A geared motor tilts a camera head of about 90 g through its left ear. Design the coupling between the motor's shaft and the head. It also carries that side of the head.

All distances run outward along the tilt axis from the head's middle.
- Motor: mounting face at 28, hub 8 across up to 29.5. The shaft is 5 across and ends at 38 ± 0.5; its last 6 mm have two flats, 3 apart.
- Head: two half shells of inner radius 40.5 meet on the axis. Together they form a 5.6 mm square hole, which runs on through the root of a horn to 45.5.
- Ear cap: 5.4 mm square recess with its floor at 46.9. A 2.2 x 6.5 tapping screw, head seat at 48.5, must draw cap, horn and shells together against this part.
- Peak torque 49 mN m. Play here shows as a shaking picture.

Torque comes in by two flats and leaves by a square, and neither may rattle. I make the coupling in acetal, which gives a little when a shaft is pressed in and doesn't crack round it.

The seat for the flats is 2.92 wide, 0.08 less than the shaft, and has no draft. It ends at 38.7, so the longest shaft still has 0.2 mm of room. Ahead of this seat the bore is wider, which guides the shaft in. The sleeve is 9 across at most, and starts 0.3 clear of the motor's hub.

A flange 11 across has an outer face curved to the shells' inner radius. It is what the screw pulls against. From it a square runs out to 46.7, through shells and horn into the cap. Its draft narrows it from 5.49 mm at the flange's face to 5.36 at its end, so it enters the cap's 5.4 mm recess. It stops 0.2 short of the cap's floor, so the screw clamps the stack and not the square's end.

That clamp matters, because the square is 0.11 mm loose in the shells' 5.6 mm hole and alone would let the head rock 1.1° each way. Friction between flange and shells has to hold the head still. At a coefficient of 0.2 and a mean radius of 4.4 mm, 49 mN m takes 49 / (0.2 x 4.4) = 56 N. Driven 0.15 N m beyond what forming the thread takes, the screw gives about 150 / (0.4 x 2.2) = 170 N. The plastics creep, but two thirds of the clamp can go before peak torque moves the square.

The screw's pilot hole is 6 deep and leaves 2 mm of solid acetal above the shaft's seat.

The part in OpenSCAD (millimetres):

```openscad
// Tilt socket.

$fn = 96;

WALL = 2;
DRAFT = 1;
PIN_DRAFT = 0.6;
RUN = 0.15;
PILOT = 1.75;
MOTOR_HUB_H = 1.5;
// the shaft stands 10 +-0.5 out
SHAFT_D = 5;
SHAFT_L = 10;
SHAFT_FLATS = 3;
FLATS_L = 6;
SHAFT_END_ROOM = 0.7;
FLATS_PRESS = 0.08;  // the sockets are so much narrower than the flats, and have no play
HEAD_R = 42.5;
HEAD_IN = HEAD_R - WALL;
EAR_KEY = 5.5;
EAR_KEY_END = 46.7;
TILT_MOTOR_X = 28;
PIVOT_D = 9;
PIVOT_FLANGE = 11;
PIVOT_BACK = HEAD_IN - 2.2;
KEY_CHAMFER = 0.3;
eps = 0.01;

// A square rib, w across at its start, widening by the draft.
module blade(w, length, draft = 0) {
    linear_extrude(length, scale = 1 + 2 * length * tan(draft) / w)
        square(w, center = true);
}

// The cored hole in which a tapping screw forms its thread, down from its mouth at z = 0.
module pilot(depth, d = PILOT) {
    r = (d + 0.05) / 2;
    translate([0, 0, -depth])
        cylinder(r1 = r - depth * tan(PIN_DRAFT), r2 = r + eps * tan(PIN_DRAFT), h = depth + eps);
}

// The room for a stepper's shaft, up from the motor's mounting face; the flats face along y, and are pressed in.
module shaft_socket() {
    floor_z = SHAFT_L + SHAFT_END_ROOM;
    half = (SHAFT_FLATS - FLATS_PRESS) / 2;
    mouth = floor_z - FLATS_L;

    intersection() {
        rotate([90, 0, 90])
            linear_extrude(2 * SHAFT_D, center = true)
                polygon([
                    [SHAFT_D, 0], [SHAFT_D, mouth], [half + 0.4, mouth], [half, mouth + 0.7], [half, floor_z],
                    [-half, floor_z], [-half, mouth + 0.7], [-half - 0.4, mouth], [-SHAFT_D, mouth], [-SHAFT_D, 0]
                ]);
        cylinder(d = SHAFT_D + 0.02, h = floor_z);  // the seat has no draft
    }
    cylinder(d1 = SHAFT_D + 0.5 + 2 * mouth * tan(DRAFT), d2 = SHAFT_D + 0.5, h = mouth);
    translate([0, 0, MOTOR_HUB_H])
        cylinder(r1 = SHAFT_D / 2 + 0.9, r2 = SHAFT_D / 2, h = 0.9);  // lead-in
}

// The part before the shaft's bore is cut: a sleeve, a flange on the shells' inside,
// and a square that keys shells, horn and ear cap.
module pivot(start) {
    sleeve_r = (PIVOT_D - 0.3) / 2;
    rim = asin(PIVOT_FLANGE / 2 / HEAD_IN);
    steps = 16;
    key_w = EAR_KEY + 0.04;
    key_l = EAR_KEY_END - PIVOT_BACK;
    key_end_w = key_w - 2 * key_l * tan(PIN_DRAFT);

    difference() {
        union() {
            rotate_extrude()
                polygon(concat(
                    [
                        [0, start],
                        [sleeve_r, start],
                        [sleeve_r + (PIVOT_BACK - start) * tan(DRAFT), PIVOT_BACK],
                        [PIVOT_FLANGE / 2, PIVOT_BACK]
                    ],
                    [for (i = [steps:-1:0]) HEAD_IN * [sin(rim * i / steps), cos(rim * i / steps)]]
                ));
            translate([0, 0, PIVOT_BACK])
                hull() {
                    blade(key_w, key_l - KEY_CHAMFER, -PIN_DRAFT);
                    blade(key_end_w - 2 * KEY_CHAMFER, key_l);
                }
        }
        translate([0, 0, EAR_KEY_END])
            pilot(6);
    }
}

rotate([0, 90, 0])
    difference() {
        pivot(TILT_MOTOR_X + MOTOR_HUB_H + 2 * RUN);
        translate([0, 0, TILT_MOTOR_X])
            shaft_socket();
    }
```
